This is the rotating end of a welding robot's wrist. The torch bolts to it, and the torch cable passes through it.

Datum: the front face and the axis; depths run backward.
- Cable passage: 50 mm.
- Torch adapter: 62 mm pilot at least 3 mm high, four M4 screws evenly on a 56 mm circle, 4 mm dowel on that circle at 22.5° from one of them.
- Lip seal, bore 75 mm, at 5 to 12 mm.
- Crossed roller bearing, 70 × 86 × 8 mm, at 20 to 28 mm; a ring nut behind it clamps the inner ring.
- Pinion: 17 teeth, module 1, at 53 to 67 mm, 40 mm off the axis.
- Housing bore of 55.2 mm at 69 to 75 mm; grease must not get into the passage there.
- Load: 10 kg, 18 N m peak, 610°/s.

Yearly need: 500.

I make gear, bearing seat and tool face one piece, so no joint between them can add lost motion. The centre distance asks for 63 teeth. Their root circle of 60.5 mm leaves 5.25 mm of wall round the cable passage.

Bearing and nut go on from the rear, so the diameters grow toward the face: 55 mm tail, 65 mm gear, M68 × 1 thread, 70 mm bearing seat and 75 mm seal land. The land's rear shoulder stops the bearing. A 56 mm neck behind the thread lets the hob run out. The tail has a groove for a 1.5 mm O-ring, which keeps grease from the cable.

The blank is turned from 42CrMo4 and the teeth hobbed. The teeth are induction hardened; seat and land are ground for the bearing and the lip.

Four of the eight M4 threads and a dowel hole take the torch adapter. At the pilot they have only about 1 mm of steel on either side, the price of the wide passage.

CAD program (build123d, mm):

```python
"""Tool flange. z runs forward along its axis, and the front face is at z = 200."""

import math
from collections import namedtuple
from build123d import *

Holes = namedtuple("Holes", "axis mouth end d spots kind", defaults=["through"])  # through, flat, reamed, tapped, tapped through
Seat = namedtuple("Seat", "axis mouth floor d at lead", defaults=[(0, 0), 0])  # a machined bore; lead: its lead-in chamfer
Gear = namedtuple("Gear", "module teeth start end")
Groove = namedtuple("Groove", "d start end")
PITCH = {3: 0.5, 4: 0.7, 5: 0.8, 6: 1, 8: 1.25, 10: 1.5, 12: 1.75, 16: 2}
CENTRE = [(0, 0)]


def polar(r, angle, at=(0, 0)):
    return at[0] + r * math.cos(math.radians(angle)), at[1] + r * math.sin(math.radians(angle))


def ring(r, count, first=0, at=(0, 0)):
    return [polar(r, first + 360 * k / count, at) for k in range(count)]


def rounded(*corners):
    """The outline of a polygon whose corners (u, v, radius) are rounded."""
    circles = []
    for k, (u, v, r) in enumerate(corners):
        back, on = ((Vector(*corners[j % len(corners)][:2]) - Vector(u, v)).normalized() for j in (k - 1, k + 1))
        sine = on.cross(back).Z
        centre = Vector(u, v) + (back + on) * (r / abs(sine))
        circles.append((centre.X, centre.Y, math.copysign(r, sine)))
    return circles


WRIST_LENGTH = 200
PASSAGE = 50  # for the torch cable
K5_GRIP = 0.004
GLAND_DEPTH = 0.8  # of an O-ring's cord
FINE_CORD = 1.5
HEAD_X = (125, 182)
FLANGE_GEAR = Gear(1, 63, 134, 146)
BACKLASH = 0.005
FLANGE_BEARING = (172, 180)
HEAD_SEATS = [Seat("x", HEAD_X[1], FLANGE_BEARING[0], 86, lead=0.5), Seat("x", FLANGE_BEARING[0], 162, 80), Seat("x", 162, 131, 68), Seat("x", 131, HEAD_X[0] - 1, 55.2, lead=0.5)]
NOSE_END = 196
FLANGE_PILOT, FLANGE_SEAT, FLANGE_LAND = 62, 70, 75
FLANGE_TAPS = Holes("z", WRIST_LENGTH, WRIST_LENGTH - 8, 4, ring(28, 8), "tapped")
FLANGE_DOWEL = Holes("z", WRIST_LENGTH, WRIST_LENGTH - 6, 4, [polar(28, 22.5)], "reamed")
CUT = Mode.SUBTRACT


def spot(axis, at, level):
    return Vector({"x": (level, at[0], at[1]), "y": (at[0], level, at[1]), "z": (at[0], at[1], level)}[axis])


def along(axis, way=1):
    return spot(axis, (0, 0), way)


def plane(axis, level):
    return {"x": Plane.YZ.offset(level), "y": Plane.XZ.offset(-level), "z": Plane.XY.offset(level)}[axis]


def sense(start, end):
    return 1 if end > start else -1


def tangents(outline, inset=0):
    """For each circle of an outline: the start, middle and end of its arc, and the end of the straight that follows."""
    circles = [(u, v, r - inset) for u, v, r in outline]
    pairs = list(zip(circles, circles[1:] + circles[:1]))
    normals = [math.degrees(math.atan2(b[1] - a[1], b[0] - a[0]) - math.acos((a[2] - b[2]) / math.dist(a[:2], b[:2]))) for a, b in pairs]
    runs = []
    for k, (a, b) in enumerate(pairs):
        sweep = (normals[k] - normals[k - 1]) % 360 - (360 if a[2] < 0 else 0)
        runs.append([polar(a[2], normals[k - 1] + sweep * share, a) for share in (0, 0.5, 1)] + [polar(b[2], normals[k], b)])
    return runs


def sketch(axis, level, outline, inset=0):
    with BuildSketch(plane(axis, level)) as drawn:
        if len(outline) == 1:
            with Locations(outline[0][:2]):
                Circle(outline[0][2] - inset)
        else:
            with BuildLine():
                for start, middle, end, following in tangents(outline, inset):
                    if math.dist(start, end) > 1e-6:
                        ThreePointArc(start, middle, end)
                    if math.dist(end, following) > 1e-6:
                        Line(end, following)
            make_face()
    return drawn.sketch.face()


def disc(axis, d, start, end, spots=CENTRE, mode=Mode.ADD):
    extrude([sketch(axis, start, [(*at, d / 2)]) for at in spots], abs(end - start), dir=along(axis, sense(start, end)), mode=mode)


def revolved(axis, profile, spots):
    """Revolves a profile of (radius, level) corners about each spot; a third number rounds that corner."""
    corners = [(*corner, 0)[:3] for corner in profile]
    if sum(a[0] * b[1] - a[1] * b[0] for a, b in zip(corners, corners[1:] + corners[:1])) < 0:
        corners.reverse()
    with BuildPart() as turned:
        revolve(sketch("y", 0, rounded(*corners)), Axis.Z)
    upright = {"x": Rot(0, 90, 0), "y": Rot(-90, 0, 0), "z": Rot(0, 0, 0)}[axis]
    return [Pos(spot(axis, at, 0)) * upright * turned.part.solid() for at in spots]


def turn(axis, profile, spots=CENTRE, mode=Mode.ADD):
    add(revolved(axis, profile, spots), mode=mode)


def tap_drill(d):
    return d - PITCH[d]


def pilot_hole(holes):
    """The drill's size, and how far it runs on, under a blind thread or a reamed hole."""
    return (tap_drill(holes.d), 2 * PITCH[holes.d]) if holes.kind == "tapped" else (holes.d - (0.25 if holes.d > 10 else 0.1), 1)


def drill(*patterns, mode=CUT):
    cutters = []
    for holes in patterns:
        way, r = sense(holes.mouth, holes.end), holes.d / 2
        profile = [(0, holes.mouth), (r, holes.mouth), (r, holes.end), (0, holes.end)]
        if holes.kind in ("tapped", "reamed"):
            d, extra = pilot_hole(holes)
            profile[3:] = [(d / 2, holes.end), (d / 2, holes.end + way * extra), (0, holes.end + way * (extra + 0.18 * d))]
        cutters += revolved(holes.axis, profile, holes.spots)
    add(cutters, mode=mode)


def flank(module, teeth, backlash=BACKLASH):
    """An involute flank from root to tip: radius, and half the tooth's angle there."""
    pitch_r = module * teeth / 2
    base_r = pitch_r * math.cos(math.radians(20))
    involute = lambda r: math.tan(math.acos(base_r / r)) - math.acos(base_r / r)
    half = (math.pi * module / 2 - backlash) / (2 * pitch_r) + involute(pitch_r)
    return [(r, math.degrees(half - involute(max(r, base_r)))) for r in (pitch_r + module * rise for rise in (-1.25, -0.5, 0.25, 1))]


def toothed(gear):
    (root, wide), *working = flank(gear.module, gear.teeth)
    step = 360 / gear.teeth
    with BuildSketch(Plane.XY.offset(gear.start)) as drawn:
        with BuildLine(mode=Mode.PRIVATE) as tooth:
            for hand in (-1, 1):
                Line(polar(root, hand * wide), polar(working[0][0], hand * working[0][1]))
                ThreePointArc([polar(r, hand * angle) for r, angle in working])
            ThreePointArc([polar(working[-1][0], hand * working[-1][1]) for hand in (-1, 0, 1)])
            ThreePointArc([polar(root, angle) for angle in (wide, step / 2, step - wide)])
        make_face([edge.rotate(Axis.Z, k * step) for k in range(gear.teeth) for edge in tooth.edges()])
    extrude(drawn.sketch, gear.end - gear.start, dir=(0, 0, 1))


def sleeve(bore_d, d, start, end):
    return [(bore_d / 2, start), (d / 2, start), (d / 2, end), (bore_d / 2, end)]


def recess(groove, surface_d):
    turn("z", sleeve(*sorted((groove.d, surface_d)), groove.start, groove.end), mode=CUT)


NUT_START = 164
FLANGE_THREAD, NUT_RELIEF = Groove(68, NUT_START - 1, FLANGE_BEARING[0] - 2), Groove(66.4, FLANGE_BEARING[0] - 2, FLANGE_BEARING[0] + 0.3)
FLANGE_TAIL = [(27, HEAD_X[0]), (27.5, HEAD_X[0] + 0.5), (27.5, FLANGE_GEAR.start)]  # its O-ring shuts the gears' grease off from the cable passage
TAIL_GROOVE = Groove(HEAD_SEATS[3].d - 2 * GLAND_DEPTH * FINE_CORD, 127, 129)
FLANGE_NECK = [(28, FLANGE_GEAR.end), (28, FLANGE_THREAD.start)]  # room for the hob to run out
FLANGE_OUTSIDE = [(FLANGE_THREAD.d / 2 - 0.7, FLANGE_THREAD.start), (FLANGE_THREAD.d / 2, FLANGE_THREAD.start + 0.7), (FLANGE_THREAD.d / 2, NUT_RELIEF.end), (FLANGE_SEAT / 2 - 0.3, NUT_RELIEF.end),
                  (FLANGE_SEAT / 2 + K5_GRIP, NUT_RELIEF.end + 0.5), (FLANGE_SEAT / 2 + K5_GRIP, FLANGE_BEARING[1]), (FLANGE_LAND / 2, FLANGE_BEARING[1]),
                  (FLANGE_LAND / 2, NOSE_END - 0.5), (FLANGE_LAND / 2 - 0.5, NOSE_END + 0.5), (FLANGE_PILOT / 2, NOSE_END + 0.5), (FLANGE_PILOT / 2, WRIST_LENGTH - 0.3), (FLANGE_PILOT / 2 - 0.3, WRIST_LENGTH)]

with BuildPart() as flange:
    toothed(FLANGE_GEAR)
    turn("z", [(0, FLANGE_GEAR.end), *FLANGE_NECK, *FLANGE_OUTSIDE, (0, WRIST_LENGTH)])
    turn("z", [(0, HEAD_X[0]), *FLANGE_TAIL, (0, FLANGE_GEAR.start)])
    recess(NUT_RELIEF, FLANGE_LAND)
    recess(TAIL_GROOVE, FLANGE_LAND)
    disc("z", PASSAGE, HEAD_X[0], WRIST_LENGTH, mode=CUT)
    drill(FLANGE_TAPS, FLANGE_DOWEL)

result = flange.part
```
